A robot's torso leans sideways about a fore-and-aft shaft at the waist. The shaft carries a cross between two bearings and must slide in from the front after everything else is in place.

Datum: front face of the front bearing, z = 0, with z positive to the front.

- Bearings: 30 x 42 x 7, at z = 0 to -7 and -108 to -115. Inner rings are 34.8 mm outside, and outer rings start at 35.
- Cross: 30.02 mm bore from z = -9 to -106, with a 2 mm spacer at each end.
- Front upright: its 42 mm bore goes on 5 mm in front of the bearing.
- Rear: a clamping ring is held on the shaft's end by six M3 screws on a 24 mm circle, entering 7 mm.

With the torso's drives at their peak, the bearings see about 2 kN each across the shaft, and 1.8 kN acts along it. The leaning is slow, ±20°. There is one shaft in each robot: 50 a year.

With 2 kN only 5.5 mm from the cross, the shaft hardly bends: 11 N m, about 7 MPa in its thinnest wall. The bearings set its 30 mm diameter, so I make it hollow and turn it from 7075-T6 instead of steel.

The 30 mm part is 114.5 mm long and ends 0.5 mm short of the rear bearing's face, so that the 34 mm clamping ring presses on the inner ring alone. A length of 115 mm, level with the bearing, is too long: each bearing may be 0.12 mm under its width, and the clamping ring then lands on the shaft's end and leaves cross and bearings up to 0.24 mm loose along it. The screws reach 7 mm past the ring, so 6.5 mm into the shaft, still over twice their diameter, and at 0.5 N m each they press with about 5 kN in all, against the 1.8 kN along the shaft. It slides through the cross with 0.02 mm of play. At the front a 34 mm step, 1 mm high, bears on the inner ring alone. The 40 mm head beyond it therefore stays 1 mm off the outer ring, and 1 mm inside the upright's bore all round.

The bore is 18 mm, opened to 24 over the first 24 mm behind the bearing face. At the rear the 6 mm wall has room for the six M3 threads, 8 mm deep, with 1.5 mm on either side.

CAD program (FreeCAD, mm):

```python
"""Waist shaft. The hollow roll shaft, a sliding fit in the cross; z = 0 is its shoulder on the front bearing."""

import math
import FreeCAD as App
import Part
from FreeCAD import Vector


def polar(radius, angle, centre=(0, 0)):
    return centre[0] + radius * math.cos(math.radians(angle)), centre[1] + radius * math.sin(math.radians(angle))


class Bolts:
    """A circle of screws."""

    def __init__(self, pcd, size, angles):
        self.pcd = pcd
        self.size = size
        self.angles = angles

    @property
    def points(self):
        return [polar(self.pcd / 2, a) for a in self.angles]


def spaced(pcd, size, count, start=0):
    return Bolts(pcd, size, tuple(start + 360 * k / count for k in range(count)))


WAIST_BEARING = (30, 42, 7)
UPRIGHT_FRONT = -76
UPRIGHT_REAR = 49
UPRIGHT_T = 14
WAIST_MOUTH = 24
WAIST_LIP, WAIST_BORE, WAIST_CAP_BOLTS = 2, 18, spaced(24, 3, 6)  # the roll bearings' shoulders, and the cap that clamps the shaft's stack
WAIST_SPAN = UPRIGHT_REAR - UPRIGHT_FRONT - 2 * (UPRIGHT_T - WAIST_LIP - WAIST_BEARING[2])  # over both bearings
WAIST_END = 0.5 - WAIST_SPAN  # short of the rear bearing's face, so that the cap clamps the stack even if both bearings are under width
Z = Vector(0, 0, 1)


def turn(*corners):
    """Revolves a profile of (diameter, place along the axis) or (diameter, place, chamfer)."""
    points, broken = [Vector(c[0] / 2, 0, c[1]) for c in corners], []
    for k, (corner, p) in enumerate(zip(corners, points)):
        if len(corner) == 2:
            broken.append(p)
        else:
            for q in (points[k - 1], points[(k + 1) % len(points)]):
                broken.append(p + (q - p).normalize() * corner[2])
    profile = Part.Face(Part.makePolygon(broken + [broken[0]]))
    return profile.revolve(Vector(0, 0, 0), Z, 360)


def bore(shape, d, points, start, end):
    """Plain holes; one at a thread's major diameter is tapped."""
    return shape.cut([Part.makeCylinder(d / 2, end - start, Vector(x, y, start), Z) for x, y in points])


def tapped(shape, bolts, start, depth):
    return bore(shape, bolts.size, bolts.points, start, start + depth)


shaft = turn((WAIST_BORE, WAIST_END), (WAIST_BEARING[0], WAIST_END, 0.5), (WAIST_BEARING[0], 0), (34, 0), (34, 1), (40, 1), (40, 6, 1.5), (24, 6, 2), (24, -WAIST_MOUTH), (WAIST_BORE, -WAIST_MOUTH))
shaft = tapped(shaft, WAIST_CAP_BOLTS, WAIST_END, 8)

result = shaft
Part.show(result)
```
